This link props open the lid of a portable gramophone. Positions are forward of and above the lid's hinge axis.

1. Its upper end turns on a lid rivet with a 3.95 mm shoulder, 1.8 mm long. The rivet is 77 mm forward and 11 mm up with the lid shut, and 22.6 mm forward and 74.4 mm up with it open at 65°.
2. Its lower end carries a rivet with the same shoulder and a 2.5 mm tail. This slides in a level slot 7 mm below the hinge axis, with centres from 68 to 172.5 mm forward.
3. With the lid open, the lower rivet rests in a notch 68 mm forward and 9 mm down.
4. The link moves between 1.5 and 3.75 mm from the side wall, and a 0.6 mm wave washer shares that space on the side away from the wall.
5. Push along the link: 30 N.
6. Visible, used outdoors in dry weather; 10,000 a year.

The open position fixes the length: √(45.4² + 83.4²) = 95 mm between centres. With the lid shut, the same length puts the lower rivet about 170 mm forward, still inside the slot.

I stamp the link from 1.5 mm DC01 steel, which leaves room for the washer, then tumble and nickel-plate it. It is 9 mm wide with full round ends. Buckling load is π² x 206,000 x (9 x 1.5³ / 12) / 95² = 570 N against 30 N. Beside the upper hole, 4.9 x 1.5 mm remains, so the stress there is only 4 MPa.

The upper hole is 4.1 mm and turns freely on its shoulder. The lower one is 2.6 mm, countersunk to 4.3 mm on the wall side, so the rivet's tail can be set flush and won't scrape the wall.

CAD program (OpenSCAD, mm):

```openscad
/* Stay. The origin is the centre of the upper hole, on the face toward the side wall, not the lid's hinge axis.
   The lower hole lies toward -Y, and +Z points away from the wall. */

$fn = 96;

PIVOT_T = 1.5;
SHOULDER_HOLE = 4.1;
TAIL_D = 2.5;
SUNK_D = 4.3;
STAY_L = 95;
STAY_W = 9;

eps = 0.01;

module stay() {
    linear_extrude(PIVOT_T)
        difference() {
            hull()
                for (y = [0, -STAY_L])
                    translate([0, y]) circle(d = STAY_W);
            circle(d = SHOULDER_HOLE);
        }
}

// Through hole with a 90 degree countersink, opening at z = 0
module csk_hole(d, csk_d, h) {
    translate([0, 0, -eps]) {
        cylinder(h = h + 2 * eps, d = d);
        cylinder(h = csk_d / 2 + eps, r1 = csk_d / 2 + eps, r2 = 0);
    }
}

difference() {
    stay();
    translate([0, -STAY_L, 0]) csk_hole(TAIL_D + 0.1, SUNK_D, PIVOT_T);
}
```
